Just below the knee, on the outside of the leg, the head of the fibula and a nerve lie close under the skin. A rigid shin shell bears there and needs a cushion.
- The shell's inner face is given as a surface from the wearer's scan. 74 mm below the knee axis it is about 116 mm wide and 128 mm deep.
- Screw heads sit in a recess of the shell from 43 to 84 mm below the axis and 16.9 mm to the front and back of it. They must be covered in use and reachable for service.
- The shell's rear rim slants from 37 mm below the axis and 24 mm behind it to 60 mm below and 48 mm behind. The rubber strip along its outside is 4 mm wide and stands 1 mm proud of the inner face.
- Hook dots in the shell hold the cushion, which peels off them.
- Skin or thin clothing touches the cushion; it is washed often.
- The shell is drawn close to the leg, so there is little room for thickness.
- Five a year, each to another leg.

Polyester felt suits this place: it breathes, can be washed, where wool felt would shrink, and takes a double curve when it is formed over a model of the leg. Since every leg differs, the model serves once, but it can be printed from the scan that already exists. Foam sheet could be formed over it too; the closed-cell kind, which is easy to wash, does not breathe.

The pad is 4 mm thick and follows the shell's inner face with 0.1 mm to spare. It runs from 36 to 112 mm below the knee axis, so it reaches past the screw recess at both ends. Its front and back edges lie where one flat plane cuts the curved surface, which makes it about 80 mm wide at most and narrower toward the knee. It has no holes, so no screw head can be felt; for service the whole pad comes out.

The pad's upper back corner is cut off along the shell's rim and about 1 mm inside it, from about 9 mm along the top edge to about 23 mm along the slanting back edge. Left whole, the corner would hang about 5 mm over the rim and run 0.9 mm into the rubber strip. The screw recess stays covered, with more than 8 mm of felt between it and the cut.

CAD program (FreeCAD, mm):

```python
"""Fibula pad.

The origin lies 74 mm below the knee axis and 12 mm behind it, in the flat plane that cuts the front and back edges.
x runs toward the foot, y to the front of the leg, z outward to the shell. The rows' own x counts from the knee axis.
"""

import math
import FreeCAD as App
import Part
from FreeCAD import Vector

LINER_T = 4
LEG_ROWS = ((-20, 35, 142, -49, 63),
            (20, 29, 139, -57, 59), (60, 22, 138, -70, 55), (100, 21, 138, -83, 50), (140, 25, 137, -83, 44), (180, 29, 135, -75, 38),
            (220, 32, 131, -66, 32), (260, 36, 128, -58, 26), (300, 42, 126, -52, 21), (340, 46, 125, -46, 19), (380, 45, 127, -46, 21))
LINERS = {"fibula": ((74, 33, -12), (90, 0), 76)}
RIM_CORNER = ((-40, -33), (-15, -33), (-40, -8))  # cut off the pad's upper back corner, about 1 mm inside the shell's rim


def on_ellipse(x, size, angle):
    """Point at an angle from the outside of the leg toward its front."""
    y0, y1, z0, z1 = size
    a = math.radians(angle)
    return Vector(x, (y0 + y1) / 2 - (y1 - y0) / 2 * math.cos(a), (z0 + z1) / 2 + (z1 - z0) / 2 * math.sin(a))


def limb(rows, inset=0):
    """A body through rows, taken in by inset all round. Its seam lies in the shell's opening."""
    seam = 90
    wires = []
    for x, y0, y1, z0, z1 in rows:
        size = (y0 + inset, y1 - inset, z0 + inset, z1 - inset)
        points = [on_ellipse(x, size, seam + 22.5 * k) for k in range(16)]
        curve = Part.BSplineCurve()
        curve.interpolate(Points=points, PeriodicFlag=True, Parameters=[float(k) for k in range(17)])
        wires.append(Part.Wire([curve.toShape()]))
    return Part.makeLoft(wires, True, False, False, 8)


def liner_place(name):
    centre, (roll, pitch), _ = LINERS[name]
    turn = App.Rotation(Vector(0, 1, 0), pitch) * App.Rotation(Vector(1, 0, 0), roll)
    return App.Placement(Vector(*centre), turn)


def leg_under(name, depth):
    """The leg model at a depth under the shell's inside, in a liner's frame."""
    leg = limb(LEG_ROWS, depth)
    leg.Placement = liner_place(name).inverse()
    return leg


name = "fibula"
length = LINERS[name][2]

pad = leg_under(name, 0.1).cut(leg_under(name, 0.1 + LINER_T))
pad = pad.common(Part.makeBox(length, 300, 150, Vector(-length / 2, -150, 0)))

corner = [Vector(x, y, -20) for x, y in RIM_CORNER]
pad = pad.cut(Part.Face(Part.makePolygon(corner + corner[:1])).extrude(Vector(0, 0, 40)))

result = pad
Part.show(result)
```
